Design the ring that draws a cable plug onto its receptacle by hand, with oily gloves, at about 1.5 N m. Heights run rearward from the plug's mating face.

The receptacle has an external 7/8-20 UNEF thread, and its rim comes up to 13.5. The ring pulls on the rear face of the plug's flange, at 15.5, with up to 440 N. The flange is 20.6 across. Behind it the plug's body is 19 to a height of 19.3, has a neck of 17.2 to 21.4, and then a 19.05 thread. The ring comes on over that thread. Afterwards a shell, 24.7 across, closes the way at 23.2.

The ring must turn freely and slide back at least 4 mm, so that the nose can enter first, and must not catch in the neck. It may be 32 mm across. Outdoors, often scratched; 20,000 a year.

Scratches outdoors rule out thinly plated zinc, so the ring is turned from C360 brass and nickel plated.

Its rear lip has a 19.2 mm bore, which passes the 19.05 thread and runs on the 19 mm body. The lip bears on the flange over a 0.5 mm width: 440 N / 32 mm² = 14 MPa. It is 2.9 mm thick, longer than the neck's floor of 2.1, so it can't drop to the bottom and catch.

With the lip against the flange, the ring's rear face is at 18.4. That leaves 4.8 mm to slide back.

The thread is 7.1 mm long, and a 2 mm relief behind it lets the tool run out. The ring is 12 mm long in all.

For gloves it is 29 mm across, with 84 straight grooves, 0.3 deep. They run out at a 27.8 mm rim in front. The rear edge is rounded by 2.3 mm.

CAD program (CadQuery, mm):

```python
"""Coupling ring. Z runs rearward from its own front face, which is 6.4 behind the plug's mating face when the lip is against the flange."""

import cadquery as cq

COUPLING_D = 22.225
RELIEF_W = 2  # behind the thread
EDGE, KNURL_DEPTH, KNURL_RISE = 0.3, 0.3, 0.1
RING_D, RING_L, RING_ROUND = 29, 12, 2.3
RING_RIM_D, RING_RIM_L = 27.8, 1.7
RING_KNURL_TOP, RING_GROOVES = 6.3, 84
RING_BORE, RING_LIP_T, RING_LIP_EDGE = 19.2, 2.9, 0.2  # the lip bridges the neck of the plug's body
RING_RELIEF_D = 22.6
RING_PLAIN_D, RING_DEPTH = RING_D - 2 * KNURL_RISE, RING_L - RING_LIP_T


def straight_knurl(d, top, grooves):
    """V grooves with flat lands between them, which run out at the mouth."""
    return (
        cq.Workplane("XY")
        .polarArray(d / 2, 0, 360, grooves)
        .polygon(4, 2 * KNURL_DEPTH)
        .extrude(top)
    )


relief_z, band_z = RING_DEPTH - RELIEF_W, RING_RIM_L + (RING_D - RING_RIM_D) / 2
ring = (
    cq.Workplane("XZ")
    .moveTo(COUPLING_D / 2, 0)
    .lineTo(RING_RIM_D / 2 - EDGE, 0)
    .lineTo(RING_RIM_D / 2, EDGE)
    .lineTo(RING_RIM_D / 2, RING_RIM_L)
    .lineTo(RING_D / 2, band_z)
    .lineTo(RING_D / 2, RING_KNURL_TOP)
    .lineTo(RING_PLAIN_D / 2, RING_KNURL_TOP + EDGE)
    .lineTo(RING_PLAIN_D / 2, RING_L - RING_ROUND)
    .tangentArcPoint((-RING_ROUND, RING_ROUND), relative=True)
    .lineTo(RING_BORE / 2 + EDGE, RING_L)
    .lineTo(RING_BORE / 2, RING_L - EDGE)
    .lineTo(RING_BORE / 2, RING_DEPTH + RING_LIP_EDGE)
    .lineTo(RING_BORE / 2 + RING_LIP_EDGE, RING_DEPTH)  # clears the radius behind the flange
    .lineTo(RING_RELIEF_D / 2, RING_DEPTH)
    .lineTo(RING_RELIEF_D / 2, relief_z)
    .lineTo(COUPLING_D / 2, relief_z)
    .close()
    .revolve(360, (0, 0, 0), (0, 1, 0))
    .cut(straight_knurl(RING_D, RING_KNURL_TOP, RING_GROOVES))
)

result = ring
```
